Forward shear web of a drone's wing; a left and a right wing make 240 a year.

X runs outboard from the aircraft's centre.
- The web follows the line at 19 % of the chord. The chord is 365 mm at X 176 and 260 at X 1,618, with a straight, unswept trailing edge. The section is 55 mm thick at the root and 31 at the tip.
- It ends against ribs at X 182 and 1,604.
- Ribs cross it with inboard faces at X 310 (4 thick), 440 (3), 564.1 (8), 572.1 (22), 594.1 (3), 740, 899, 969, 1,254 and 1,395 (3 each). They are slotted from below to mid-height.
- The skins are 0.8 mm thick and glued on.

A separate tube takes the bending. At 3.8 g this web takes 330 N of shear at the root. Foam is poured behind the skins; beyond X 900 it must stay behind the web.

With the bending taken elsewhere, this is a flat web in shear: 3 mm plywood, cut by laser, 1,424 mm long. It tapers with the wing from about 50 mm high to about 27, with 0.15 mm for glue under each skin.

The ribs come down from above, so I cut slots from mid-height upward. The web crosses them at 3.4 degrees, and each slot is widened for that plus 0.2 mm of play. The three ribs near X 580 stand together and share one slot.

At the first slot about 24 mm of height is left: 330 N on 72 mm² is 4.6 MPa, which the plywood bears. That also sizes the lightening holes. Their diameter is half the height, so they take no more than a slot does. There are ten, two in each of the five bays inboard of X 900 and 42 to 53 mm apart there, and the foam can run through them.

Beyond X 900 there are none, because there the web has to wall the foam in.

CAD program (CadQuery, mm):

```python
"""Front spar."""

import math
import cadquery as cq

BOND = 0.15  # glue line
SKIN = 0.8
EDGE = 0.85  # half the thickness of a trailing edge
FLAP, FLAP_R = 55, 7  # control surfaces: hinge to trailing edge, nose radius
WEDGE_LENGTH = 66  # the flat faces ahead of a trailing edge
WING = dict(root=(176, 365, 55), tip=(1618, 260, 31), camber=0.025, flap=(902, 1604))  # X, chord, thickness
TAIL = dict(root=(67, 261, 31), tip=(500, 179, 22), camber=0, flap=(130, 486))
PANELS = {"wing": WING, "tail": TAIL}
BOOM_AT, CANT = (582, 645, 311), 5
RIB = 3
SLOT_PLAY = 0.2
SPARS = {"front": (0.19, 3), "rear": (0.65, 3)}  # part of the chord, thickness
TUBE = 25
BOLT_X = BOOM_AT[0] + TUBE / 2 * math.sin(math.radians(CANT))
ROOT_RIB = 6
BOOM_RIB = 22
SERVO_BAY = 67
CHEEK, INNER_CHEEK, OUTER_CHEEK = 4, 8, 3  # aluminium ribs that pass the wing's bending from spar tube to sleeve, and back the boom's posts
BRACKET = (41, 8, 2)
RIBS = {  # inboard face and thickness
    "wing": [(WING["root"][0], ROOT_RIB), (310, CHEEK), (440, RIB), (BOLT_X - BOOM_RIB / 2 - INNER_CHEEK, INNER_CHEEK), (BOLT_X - BOOM_RIB / 2, BOOM_RIB), (BOLT_X + BOOM_RIB / 2, OUTER_CHEEK),
             (740, RIB), (WING["flap"][0] - RIB, RIB), (WING["flap"][0] + SERVO_BAY, RIB), (sum(WING["flap"]) / 2 + BRACKET[2] / 2, RIB), (1395, RIB), (WING["flap"][1], RIB)],
    "tail": [(TAIL["root"][0], ROOT_RIB), (TAIL["flap"][0] - RIB, RIB), (TAIL["flap"][0] + SERVO_BAY, RIB), (340, RIB), (TAIL["flap"][1], RIB)]}


def spline(xs, ys):
    """The natural cubic spline through the points, as a function."""
    h = [b - a for a, b in zip(xs, xs[1:])]
    gain, bend = [0] * len(xs), [0] * len(xs)
    for i in range(1, len(h)):
        pivot = 2 * (h[i - 1] + h[i]) - h[i - 1] * gain[i - 1]
        gain[i] = h[i] / pivot
        bend[i] = (6 * ((ys[i + 1] - ys[i]) / h[i] - (ys[i] - ys[i - 1]) / h[i - 1]) - h[i - 1] * bend[i - 1]) / pivot
    for i in range(len(h) - 1, 0, -1):
        bend[i] -= gain[i] * bend[i + 1]

    def value(x):
        i = min(max(sum(start <= x for start in xs) - 1, 0), len(h) - 1)
        b = (x - xs[i]) / h[i]
        a = 1 - b
        return a * ys[i] + b * ys[i + 1] + ((a**3 - a) * bend[i] + (b**3 - b) * bend[i + 1]) * h[i] ** 2 / 6

    return value


def hermite(x, a, b):
    """The cubic from a to b, each (x, value, slope)."""
    h = b[0] - a[0]
    t = (x - a[0]) / h
    return (1 - t) ** 2 * ((1 + 2 * t) * a[1] + t * h * a[2]) + t * t * ((3 - 2 * t) * b[1] + (t - 1) * h * b[2])


def steps(a, b, count):
    return [a + (b - a) * k / count for k in range(count + 1)]


WEDGE = (FLAP_R - EDGE) / FLAP
CURVED, STRAIGHT = 19, 4  # points of each face on the curved part and on the wedge
NOSE = CURVED + STRAIGHT


def panel_size(name, x):
    """Chord and thickness at X."""
    root, tip = PANELS[name]["root"], PANELS[name]["tip"]
    return [a + (b - a) * (x - root[0]) / (tip[0] - root[0]) for a, b in zip(root[1:], tip[1:])]


def stations(chord):
    """Distances from the leading edge, close at the nose."""
    return [(chord - WEDGE_LENGTH) * (1 - math.cos(t)) / 1.5 for t in steps(0, 2 * math.pi / 3, CURVED)] + steps(chord - WEDGE_LENGTH, chord, STRAIGHT)[1:]


def foil_point(chord, thick, camber, d, face):
    """Y and Z of the upper (1) or lower (-1) face: a NACA nose that runs into the control surface's wedge."""
    u, wedge, slope = d / chord, chord - WEDGE_LENGTH, 2.4 * camber
    if d >= wedge:
        return d - chord, slope * (chord - d) + face * (EDGE + WEDGE * (chord - d))
    half = 5 * thick * (0.2969 * u**0.5 - 0.126 * u - 0.3516 * u**2 + 0.2843 * u**3 - 0.1015 * u**4) if u < 0.3 else hermite(d, (0.3 * chord, thick / 2, 0), (wedge, EDGE + WEDGE * WEDGE_LENGTH, -WEDGE))
    mean = camber * chord * (5 * u - 6.25 * u * u) if u < 0.4 else hermite(d, (0.4 * chord, camber * chord, 0), (wedge, slope * WEDGE_LENGTH, -slope))
    return d - chord, mean + face * half


def inset(outline, depth):
    """An aerofoil's points (Y, Z), moved in by depth."""
    out = []
    for k, (y, z) in enumerate(outline):
        a, b = outline[max(k - 1, 0)], outline[min(k + 1, len(outline) - 1)]
        dy, dz = (0, -1) if k == NOSE else (b[0] - a[0], b[1] - a[1])
        out.append((y - depth * dz / math.hypot(dy, dz), z + depth * dy / math.hypot(dy, dz)))
    return out


def foil(name, x, depth=0):
    """A panel's section at X, depth under its skin: from the trailing edge over the top and back underneath."""
    camber, ends = PANELS[name]["camber"], []
    for at, chord, thick in (PANELS[name]["root"], PANELS[name]["tip"]):
        outline = [foil_point(chord, thick, camber, d, 1) for d in stations(chord)[::-1]] + [foil_point(chord, thick, camber, d, -1) for d in stations(chord)[1:]]
        ends.append((at, inset(outline, depth)))
    t = (x - ends[0][0]) / (ends[1][0] - ends[0][0])
    outline = [(a[0] + (b[0] - a[0]) * t, a[1] + (b[1] - a[1]) * t) for a, b in zip(ends[0][1], ends[1][1])]
    return thinned(outline)


def thinned(outline, least=0.05):
    """Ends an inset aerofoil where its faces come within least of each other."""
    top, bottom = (spline(*zip(*run[1:])) for run in (outline[NOSE::-1], outline[NOSE:]))
    first, last = outline[NOSE - 4][0], outline[0][0]
    while top(last) - bottom(last) < least:
        last -= 0.5
    if last == outline[0][0]:
        return outline
    squeeze = lambda y: first + (y - first) * (last - first) / (outline[0][0] - first)
    return [(y, z) if abs(k - NOSE) <= 4 else (squeeze(y), (top if k < NOSE else bottom)(squeeze(y))) for k, (y, z) in enumerate(outline)]


def foil_z(name, x, y, face, depth=0):
    """Height of the upper (1) or lower (-1) face, or of the middle (0)."""
    if not face:
        return (foil_z(name, x, y, 1) + foil_z(name, x, y, -1)) / 2
    return spline(*zip(*foil(name, x, depth)[NOSE::-face][1:]))(y)


CORE = SKIN + BOND  # what is bonded into a panel lies this far under its outside


def bay_rib(name):
    """The rib inboard of a servo's bay."""
    return [x for x, _ in RIBS[name]].index(PANELS[name]["flap"][0] - RIB)


def spar_y(which, x):
    return (SPARS[which][0] - 1) * panel_size("wing", x)[0]


def spar_sweep(which):
    return math.atan(spar_y(which, 1) - spar_y(which, 0))


def lap_width(which, crossing, own):
    return crossing / math.cos(spar_sweep(which)) + own * math.tan(spar_sweep(which)) + SLOT_PLAY


def spar_holes():
    """X of the lightening holes in both spars. From the servo's bay on there are none: there the spars wall the foam in."""
    middles = [x + thick / 2 for x, thick in RIBS["wing"][: bay_rib("wing") + 1]]
    return [x for a, b in zip(middles, middles[1:]) for x in steps(a, b, max(round((b - a) / 50), 1))[1:-1]]


def make_spar(which):
    """A shear web, drawn along its own length; the ribs drop into its slots."""
    web, stretch, ribs = SPARS[which][1], 1 / math.cos(spar_sweep(which)), RIBS["wing"]
    gap = web / 2 * math.tan(spar_sweep(which))
    xs = [sum(ribs[0]) + gap, *(x + thick / 2 for x, thick in ribs[1:-1]), ribs[-1][0] - gap]
    height = lambda x, face: face * min(face * foil_z("wing", x, spar_y(which, x) + edge * web / 2, face, CORE) for edge in (-1, 1))
    middle = lambda x: foil_z("wing", x, spar_y(which, x), 0)
    outline = [(x * stretch, height(x, face)) for face in (-1, 1) for x in xs[::-face]]
    spar = cq.Workplane("XY").polyline(outline).close().extrude(web)
    for x, (_, thick) in zip(xs[1:-1], ribs[1:-1]):
        slot = cq.Workplane("XY").box(lap_width(which, thick, web), 60, web, centered=(True, False, False))
        spar = spar.cut(slot.translate((x * stretch, middle(x), 0)))
    for x in spar_holes():
        radius = round(height(x, 1) - height(x, -1)) / 4
        spar = spar.cut(cq.Workplane("XY").moveTo(x * stretch, middle(x)).circle(radius).extrude(web))
    return spar


result = make_spar("front")
```
